When a robot's lower arm swings too far back, it should land on something soft. The turret has a sunk flat seat, 54 mm square, with an M8 thread in its middle, 308 mm behind the shoulder axis. The arm brings down a flat pad 50 × 80 mm, which arrives parallel to the seat. Contact should begin 1° past the working range, where the pad is 18 mm above the seat. The drive can press with 3,000 N·m, and the weight of the stretched, loaded arm adds about 1,150 N·m, so 13.5 kN. An M8 hexagon bolt, 13 mm across flats with a 5.3 mm head, is the fixing and is to be held in the part. Spatter and grease are about. 600 a year.

TPU is tough, springs back and can be injection moulded round the bolt, so pad and fixing become one piece. The block is 44 mm square and 18 mm high, which sets the contact point. A solid block of this height would sink and cool slowly. I core a ring from the back, 13 mm deep, and a hole of about 11 mm from the front over the bolt's head, which leaves walls of about 2.5 to 6 mm. About 920 mm² still carries the load at the seat: 13,500 / 920 = 15 MPa. The bolt's head lies 1.5 mm above the seat, inside a 20 mm core of plastic that grips it all round. The sides have 2° of draft, and the upper edge is rounded by 2.5 mm. How far it yields under a moving arm is to be tested.

The part in CadQuery (millimetres):

```python
"""Rear buffer. Stops J2 at the back; it stands in a sunk seat."""

import math
import cadquery as cq

LEAD = 0.6
BUFFER = 44
BUFFER_THICK = 11
REAR_THICK = 18


def turned(profile):
    """A body of revolution from (radius, height) points."""
    return cq.Workplane("XZ").polyline(profile).close().revolve(360, (0, 0, 0), (0, 1, 0))


STUD = (8, 12, 13, 5.3, 1.5)  # hexagon bolt: thread, length, flats, head, rubber under the head


def make_buffer_stud():
    d, length, flats, head, _ = STUD
    shank = turned([(0, -length), (d / 2 - LEAD, -length), (d / 2, LEAD - length), (d / 2, 0), (0, 0)])
    return cq.Workplane("XY").polygon(6, flats / math.cos(math.pi / 6)).extrude(head).union(shank)


def buffer_outside(size, thick):
    """A polyurethane pad with a cored back; a thick one is hollow over its stud too"""
    outline = cq.Sketch().rect(size, size).vertices().fillet(0.36 * size)
    pad = (
        cq.Workplane("XY")
        .placeSketch(outline)
        .extrude(thick, taper=2)
        .faces(">Z")
        .edges()
        .fillet(2.5)
        .cut(turned([(10, -1), (size / 2 - 3.5, -1), (size / 2 - 4.5, thick - 5), (10.5, thick - 5)]))
    )
    if thick > BUFFER_THICK:
        hollow = turned([(0, BUFFER_THICK - 1), (5, BUFFER_THICK - 1), (5.5, thick + 1), (0, thick + 1)])
        pad = pad.cut(hollow.faces("<Z").edges().fillet(2))
    return pad


size = BUFFER
thick = REAR_THICK

result = buffer_outside(size, thick).cut(make_buffer_stud().translate((0, 0, STUD[4])))
```
